A small solar boat cruises at 2 knots on very little power and sprints at 3, and it needs a propeller that runs for months in water with drifting weed. The shaft should turn clockwise, seen from astern, at about 700 rpm at cruise and takes 1.5 N·m at most, near 1,500 rpm. It has a 10 mm seat, a coiled 3 mm cross pin 20 mm long, centred 2.2 mm behind the collar that the hub bears on, and an M8 nut whose washer sits 36 mm behind that collar. The hull's bottom is 130 mm above the shaft, and the rudder begins about 80 mm behind the collar. We need 100 a year.

Little power at low speed calls for a large, slow propeller. This one is about 188 mm across its tips and leaves 36 mm to the hull. With 120 mm pitch it would advance 1.4 m/s at 700 rpm, against 1.03 m/s at 2 knots, which leaves room for slip. Two swept blades let weed slide off.

Twisted blades would need a costly mould, so it is sintered in nylon, which sea water doesn't corrode. At full torque the thrust is roughly 2π x 1.5 / 0.12 = 79 N. Half of that, 46 mm out from the hub, bends a root about 28 mm wide and 7.3 mm thick to some 12 MPa. The blades thin to 2 mm at the tip.

The hub is 38 mm across and 36 mm long. A slot in its front face drops over the cross pin, so the pin carries the torque and the nut only holds the hub on. The free ends of a coiled pin can spring back to about 3.3 mm, so a slot of 3.2 mm would be 0.1 mm too tight. This one is 3.6 mm wide, which still leaves 0.1 mm if sintering closes it by some 0.2 mm. A 10.2 mm bore slides off for replacement.

The part in FreeCAD (millimetres):

```python
"""Propeller. Right-handed, with two swept blades that shed weed. A slot in the hub takes the drive pin."""

import math
import FreeCAD as App
import Part
from FreeCAD import Vector

TAIL_END = 230
DRIVE_PIN_Z = 238.5
DRIVE_PIN_L = 20
SEAT_D = 10
BUSH_FLANGE_T = 3
COLLAR_T = 3
PROP_SHOULDER = TAIL_END + BUSH_FLANGE_T + 0.3
PROP_AT, PROP_HUB_L, PROP_HUB_D, PROP_PITCH = PROP_SHOULDER + COLLAR_T, 36, 38, 120
BLADE = [(12, 26, 8, 0), (28, 31, 6.5, 0), (43, 36, 5, 2), (58, 36, 4, 6), (72, 29, 3, 11), (83, 19, 2.4, 18), (90, 7, 2, 24)]  # radius, chord, thickness, sweep


def edges_at(shape, z):
    """The edges of a turned piece that are centred at height z."""
    return [e for e in shape.Edges if abs(e.CenterOfMass.z - z) < 1e-4]


sections = []
for radius, chord, thick, sweep in BLADE:
    angle = math.atan(PROP_PITCH / (2 * math.pi * max(radius, PROP_HUB_D / 2)))
    along = Vector(0, math.cos(angle), math.sin(angle))
    across = Vector(0, -math.sin(angle), math.cos(angle))
    centre = Vector(radius, 0, PROP_HUB_L / 2 - 3) + along * sweep
    ellipse = Part.Ellipse(centre + along * (chord / 2), centre + across * (thick / 2), centre)
    sections.append(Part.Wire([ellipse.toShape()]))
blade = Part.makeLoft(sections, True, False, False, 8)

shoulder_z = PROP_HUB_L - 7
hub = Part.makeCylinder(PROP_HUB_D / 2, shoulder_z)
hub = hub.fuse(Part.makeCone(PROP_HUB_D / 2, 24 / 2, 7, Vector(0, 0, shoulder_z))).removeSplitter()
hub = hub.makeFillet(8, edges_at(hub, shoulder_z))
hub = hub.makeChamfer(0.5, edges_at(hub, 0))

propeller = hub.multiFuse([blade, blade.rotated(Vector(0, 0, 0), Vector(0, 0, 1), 180)]).removeSplitter()
propeller = propeller.cut(Part.makeCylinder((SEAT_D + 0.2) / 2, PROP_HUB_L))
slot_l, slot_w = DRIVE_PIN_L + 1, 3.6  # clears the pin's free ends, which spring back to 3.3
propeller = propeller.cut(Part.makeBox(slot_l, slot_w, DRIVE_PIN_Z - PROP_AT + 2, Vector(-slot_l / 2, -slot_w / 2, 0)))

result = propeller.removeSplitter()
Part.show(result)
```
